A handset's power switch sits too deep for a finger, and this part brings it to the surface. Take the top of the 2.5 mm face plate as z = 0. The switch's knob is 2 mm square and rises from the switch body at z = −8.8 mm to z = −0.8. It travels 2 mm, centred in a slot 7.6 mm long and 5.4 mm wide, which has to stay hidden in both positions. A free area of 30 × 10 mm surrounds the slot. The switch clicks over at about 2 N, by thumb. The part is pushed on by hand once the face is in place, and must come off again for service. Indoor use; 20,000 a year.

To hide the slot at both ends of travel, the plate is 14.5 × 6.2 mm: shifted by 1 mm it still overlaps the slot's end by 2.4 mm in the middle, and by 0.3 mm at the corners, where the plate is round. It floats 0.4 mm above the face, so it doesn't rub. The mould is cut for 2.5 mm sheet: the handset's back and face plates both count in the face's height, so with a batch 0.2 mm thicker the space between them must be made 0.4 mm smaller, or the gap is gone. On top is a knob 4.4 × 4 mm with four grooves across the direction of travel.

Below hangs a 4.4 mm square stem with 0.6 mm to spare at each end of the slot, so the switch's own stops end the movement. Its socket is 2.2 mm square, with walls of about 1.1 mm. Four short ribs at its inner end are 0.09 mm tight across the 2 mm knob over 1.2 mm, enough to hold and still pull off; a chamfered mouth finds the knob blind.

ABS moulds this in one shot, parted at the plate's underside. The stem tapers by 1 degree and the upper knob by 8 degrees to leave the mould, and 0.3 mm radii ease both roots.

The model, in CadQuery:

```python
"""Slider cap. From the underside of its plate: ribbed knob above, socket for the switch's knob below."""

import math

import cadquery as cq

SHEET = 2.5                     # nominal, of the MDF back and face plates; the mould is cut for it, so it doesn't follow each batch
RIB_GRIP, RIB_RELIEF, LEAD_IN = 0.09, 0.1, 0.3      # moulded bores: overlap at the crush ribs, play between them, chamfer
CLIP_OVER, PLATE_GAP = 4, 22
BACK_Z = CLIP_OVER
BACK_TOP = BACK_Z + SHEET
FACE_Z = BACK_TOP + PLATE_GAP
FACE_TOP = FACE_Z + SHEET
RADIO_TOP = 17.5
SWITCH_KNOB = 2
SWITCH_TOP = 12.7
SLIDER, SLIDER_KNOB, SLIDER_RIBS = (14.5, 6.2, 1.1), (4.4, 4, 1.4), 4
SLIDER_STEM, SLIDER_LIFT, SLIDER_ROOT_R = (4.4, 4.4, 5.5), 0.4, 0.3
SLIDER_RIB_R, SLIDER_RIB_H = 0.6, 1.5      # four ribs at the socket's end; about 18 N push the cap on or pull it off
SLIDER_Z = FACE_TOP + SLIDER_LIFT


def root_edges(size, z):
    """Selects the edges where a block of size (x, y) meets the plate at z."""
    x, y = size[0] / 2 + 0.1, size[1] / 2 + 0.1
    return cq.selectors.BoxSelector((-x, -y, z - 0.05), (x, y, z + 0.05))


def crush_rib(radius, height):
    """Hangs from the end of a bore, and is pointed toward its mouth."""
    return (
        cq.Workplane("XZ")
        .polyline([(0, 0), (radius, 0), (radius, LEAD_IN - height), (radius / 3, -LEAD_IN - height), (0, -LEAD_IN - height)])
        .close()
        .revolve(360, (0, 0, 0), (0, 1, 0))
    )


socket, socket_top = SWITCH_KNOB + 2 * RIB_RELIEF, RADIO_TOP + SWITCH_TOP - SLIDER_Z

plate = cq.Workplane("XY").slot2D(*SLIDER[:2]).extrude(SLIDER[2]).faces(">Z").edges().chamfer(0.3)

knob = (
    cq.Workplane("XY", origin=(0, 0, SLIDER[2]))
    .rect(*SLIDER_KNOB[:2])
    .extrude(SLIDER_KNOB[2], taper=8)
)
part = plate.union(knob).edges(root_edges(SLIDER_KNOB, SLIDER[2])).fillet(SLIDER_ROOT_R)

grooves = (
    cq.Workplane("XZ", origin=(0, 0, SLIDER[2] + SLIDER_KNOB[2]))
    .rarray(0.85, 1, SLIDER_RIBS, 1)
    .polygon(4, 0.4 * math.sqrt(2))
    .extrude(SLIDER_KNOB[1] / 2, both=True)
)
part = part.cut(grooves)

stem = cq.Workplane("XY").rect(*SLIDER_STEM[:2]).extrude(-SLIDER_STEM[2], taper=1)
part = part.union(stem).edges(root_edges(SLIDER_STEM, 0)).fillet(SLIDER_ROOT_R)

# for the 2 mm knob
bore = cq.Workplane("XY", origin=(0, 0, socket_top)).rect(socket, socket).extrude(-SLIDER_STEM[2])
rib = crush_rib(SLIDER_RIB_R, SLIDER_RIB_H).val()
ribs = (
    cq.Workplane("XY", origin=(0, 0, socket_top))
    .polarArray((SWITCH_KNOB - RIB_GRIP) / 2 + SLIDER_RIB_R, 0, 360, 4)
    .eachpoint(lambda loc: rib.moved(loc), useLocalCoordinates=True)
)
lead_in = (
    cq.Workplane("XY", origin=(0, 0, -SLIDER_STEM[2]))
    .rect(socket + 2 * LEAD_IN, socket + 2 * LEAD_IN)
    .extrude(2 * LEAD_IN, taper=45)
)

result = part.cut(bore).union(ribs).cut(lead_in)
```
